- An air muscle opens the thumb of a rehabilitation glove. This part grips the muscle's front end and lets it swivel on the thumb's lever.
- Lever: two 5 mm thick ears, their inner faces 18.4 mm apart, with 5 mm holes in line. Swivel is about 36°.
- Muscle: its metal collar, 12 mm across before crimping, passes through from the thumb-tip side. The collar's shoulder, 13.6 mm across, bears on a face 13 mm ahead of the swivel axis.
- The collar has a rolled groove 4 mm behind that shoulder. An M3 set screw there, from below, must keep it from sliding out.
- Pull: up to 95 N toward the elbow.
- Room temperature, dry; 30 a year.

The pull presses the collar's shoulder onto the front face, so the body only has to pass that force to two trunnions. It is a hexagonal prism, 16 mm across flats and 17 mm long, with a 12.3 mm bore right through.

The trunnions are 4.5 mm across for the 5 mm holes. Shoulders 7.5 mm across centre the block between the ears with 0.3 mm on each side. Each trunnion carries 48 N about 2.2 mm from its shoulder, which gives 12 MPa in bending. Filament prints are weakest between layers, so I print the block with its bore upright. The trunnions then lie along the layers.

Below, an 8 mm boss takes a brass M3 insert in a 4 mm hole, since a thread in printed ABS would wear. ABS is enough at this stress, and printing needs no tooling. The two upper faces carry fine ribs.

The model, in CadQuery:

```python
"""Thumb block."""

import math

import cadquery as cq

SHEET = 5
PLATE = 6
INSERT_D = 4
BOSS_D = 8
THRUST_T = 1
END_PLAY = 0.2
POCKET_PLAY = 0.3
LEAD = 0.5
GROOVE_AT = 7.5
CRIMP_L = 11.5
COLLAR_HEX = 4.5
COLLAR_STEP = 1.3
COLLAR_HEAD = COLLAR_STEP + COLLAR_HEX
COLLAR_L = CRIMP_L + COLLAR_HEAD
BLOCK_AF, BLOCK_BORE, BLOCK_LEAD = 16, 12.3, 0.3
LOCK_AT = CRIMP_L - GROOVE_AT
LOCK_TOP = 10.3
LEVER_GAP = PLATE + 2 * (THRUST_T + END_PLAY)
LEVER_FACE = LEVER_GAP / 2 + SHEET
TRUNNION_D = 4.5
TRUNNION_L = 3.8
BLOCK_X = (-13, 4)
RIBS, RIB_PITCH, RIB_DEPTH = 7, 1.1, 0.25


def hex_block(start, end):
    """A hexagonal prism along X, corner up."""
    r = BLOCK_AF / 2 / math.cos(math.radians(30))
    angles = [math.radians(a) for a in range(30, 390, 60)]
    return (
        cq.Workplane("YZ", origin=(start, 0, 0))
        .polyline([(r * math.cos(a), r * math.sin(a)) for a in angles])
        .close()
        .extrude(end - start)
        .faces(">X")
        .chamfer(LEAD)
    )


def collar_seat(x):
    """The bore behind a collar's shoulder, with its lead-in."""
    r = BLOCK_BORE / 2
    return (
        cq.Workplane("XY", origin=(x, 0, 0))
        .polyline([(0, 0), (0, r + BLOCK_LEAD), (BLOCK_LEAD, r), (2 * COLLAR_L, r), (2 * COLLAR_L, 0)])
        .close()
        .revolve(360, (0, 0, 0), (1, 0, 0))
    )


def lock(x):
    """The boss and the insert's hole of a lock screw that stands downward at x."""
    return [cq.Workplane("XY", origin=(x, 0, 0)).circle(d / 2).extrude(-LOCK_TOP) for d in (BOSS_D, INSERT_D)]


boss, hole = lock(BLOCK_X[0] + LOCK_AT)

pocket_boss = cq.Workplane("XZ").circle(7.5 / 2).extrude(LEVER_FACE - POCKET_PLAY, both=True)
trunnions = (
    cq.Workplane("XZ")
    .circle(TRUNNION_D / 2)
    .extrude(LEVER_FACE + TRUNNION_L, both=True)
    .faces("<Y or >Y")
    .chamfer(0.4)
)

# fine ribs along the two upper faces
ribs = (
    cq.Workplane("YZ")
    .center(0, BLOCK_AF / 2)
    .rarray(RIB_PITCH, 1, RIBS, 1)
    .polygon(4, 2 * RIB_DEPTH)
    .extrude(-BLOCK_X[0], both=True)
)

block = hex_block(*BLOCK_X).union(pocket_boss).union(trunnions)
for angle in (-30, 30):
    block = block.cut(ribs.rotate((0, 0, 0), (1, 0, 0), angle))

result = block.union(boss).cut(collar_seat(BLOCK_X[0])).cut(hole)
```
